Two battery packs, stacked, ride behind the body of a camera drone. Design the tray beneath them.

Positions in mm from the aircraft's middle, x forward, y left:
- Packs: together 138 long, 76 wide, 1.32 kg, centred at x −138. They rest on two soft pads, 20 wide, at y ±25, which need a flat surface.
- Support: two beams at y ±24, with M3 threads at x −108, −138 and −191, screwed from above. Where the straps cross, the beams lie at least 2 mm below the tray.
- Two straps, 22 wide, go round packs and tray at x −85 and −160, and must not creep along.
- A positioning mast with a foot 16 long and 30 wide stands at x −224, held by M3 screws from below at y ±10.
- The body's floor ends at x −66.

At 3 g the packs press with 40 N. Dry use, 60 a year. Keep it light.

A flat plate over two beams is enough, so I rout it from 4 mm phenolic laminate. It will not short a damaged battery lead.

The plate runs from x −68, just clear of the floor, to x −232. It is 82 mm wide, 3 mm more than the packs on each side. At the straps the edges step in to the packs' 76 mm, so each strap pulls straight down. Each strap sits between two shoulders on each side, with 2 mm of play either way. With a shoulder behind it only, the front strap could creep forward, up to 8 mm, to the body's floor. So a square shoulder stands ahead of it on each side from x −72 to −68, out to the full 82 mm width. Its corners have a radius of only 1 mm, which leaves the strap a square face to meet and takes a 2 mm cutter. From x −204 the plate tapers to 30 mm, the width of the mast's foot.

The six beam screws lie under the pads, so they are countersunk flush. The mast's screws come from below through plain holes.

Two windows, 44 × 24 and 52 × 24 mm, are cut between the beams, where little load passes. They save about 12 g.

The part in OpenSCAD (millimetres):

```openscad
// Battery tray.

$fn = 96;

CLEAR_3 = 3.4;
SINK_3 = 6.72;  // ISO 10642 heads
PLATE_T = 4;
CORNER_R = 4;
SHOULDER_R = 1;  // corners of the square shoulders ahead of the front strap
SPAR_Y = 24;
TRAY_SCREWS = [-108, -138, -191];
TRAY_X = [-68, -204];
TRAY_W = 82;
PACK_W = 76;
STRAP_X = [-85, -160];
STRAP_W = 22;
TRAY_WINDOWS = [[-102, 0, 44, 24], [-166, 0, 52, 24]];
GPS_X = -224;
GPS_SCREW_Y = 10;
MAST_FOOT = [16, 30];
eps = 0.01;

function both(points) = [for (p = points, side = [1, -1]) [p.x, side * p.y]];

TRAY_HOLES = both([for (x = TRAY_SCREWS) [x, SPAR_Y]]);
GPS_HOLES = both([[GPS_X, GPS_SCREW_Y]]);

function mirrored(half) =
    concat(half, [for (i = [len(half) - 1 : -1 : 0]) [half[i].x, -half[i].y]]);

function unit(v) = v / norm(v);

// Arc of radius r that rounds corner p between its neighbours a and b.
function corner_arc(a, p, b, r) =
    let (
        u = unit(a - p),
        v = unit(b - p),
        half = acos(u * v) / 2,
        centre = p + unit(u + v) * r / sin(half),
        from = p + u * r / tan(half) - centre,
        start = atan2(from.y, from.x),
        sweep = (cross(v, u) > 0 ? 1 : -1) * (180 - 2 * half),
        steps = ceil($fn * abs(sweep) / 360)
    )
    [for (i = [0 : steps])
        let (angle = start + sweep * i / steps)
        centre + r * [cos(angle), sin(angle)]];

module windows(rows, radius = 3) {
    for (w = rows)
        translate([w[0], w[1]])
            offset(r = radius)
                square([w[2] - 2 * radius, w[3] - 2 * radius], center = true);
}

// Notches in the sides hold each strap both ways; the tail tapers to the positioning mast.
module tray_edge() {
    side = [
        [TRAY_X[0], TRAY_W / 2],
        [STRAP_X[0] + STRAP_W / 2 + 2, TRAY_W / 2],
        [STRAP_X[0] + STRAP_W / 2 + 2, PACK_W / 2],
        [STRAP_X[0] - STRAP_W / 2 - 2, PACK_W / 2],
        [STRAP_X[0] - STRAP_W / 2 - 6, TRAY_W / 2],
        [STRAP_X[1] + STRAP_W / 2 + 6, TRAY_W / 2],
        [STRAP_X[1] + STRAP_W / 2 + 2, PACK_W / 2],
        [STRAP_X[1] - STRAP_W / 2 - 2, PACK_W / 2],
        [STRAP_X[1] - STRAP_W / 2 - 6, TRAY_W / 2],
        [TRAY_X[1], TRAY_W / 2],
        [GPS_X - MAST_FOOT[0] / 2, MAST_FOOT[1] / 2]
    ];
    outline = mirrored(side);
    n = len(outline);
    polygon([
        for (i = [0 : n - 1])
            each corner_arc(
                outline[(i + n - 1) % n], outline[i], outline[(i + 1) % n],
                outline[i].x > STRAP_X[0] ? SHOULDER_R : CORNER_R)
    ]);
}

module hole(d) {
    translate([0, 0, -eps])
        cylinder(d = d, h = PLATE_T + 2 * eps);
}

module countersunk_hole(d, head) {
    hole(d);
    translate([0, 0, PLATE_T - head / 2])
        cylinder(r1 = 0, r2 = head / 2 + eps, h = head / 2 + eps);
}

difference() {
    linear_extrude(PLATE_T)
        difference() {
            tray_edge();
            windows(TRAY_WINDOWS, 6);
        }
    for (p = GPS_HOLES)
        translate(p) hole(CLEAR_3);
    for (p = TRAY_HOLES)
        translate(p) countersunk_hole(CLEAR_3, SINK_3);
}
```
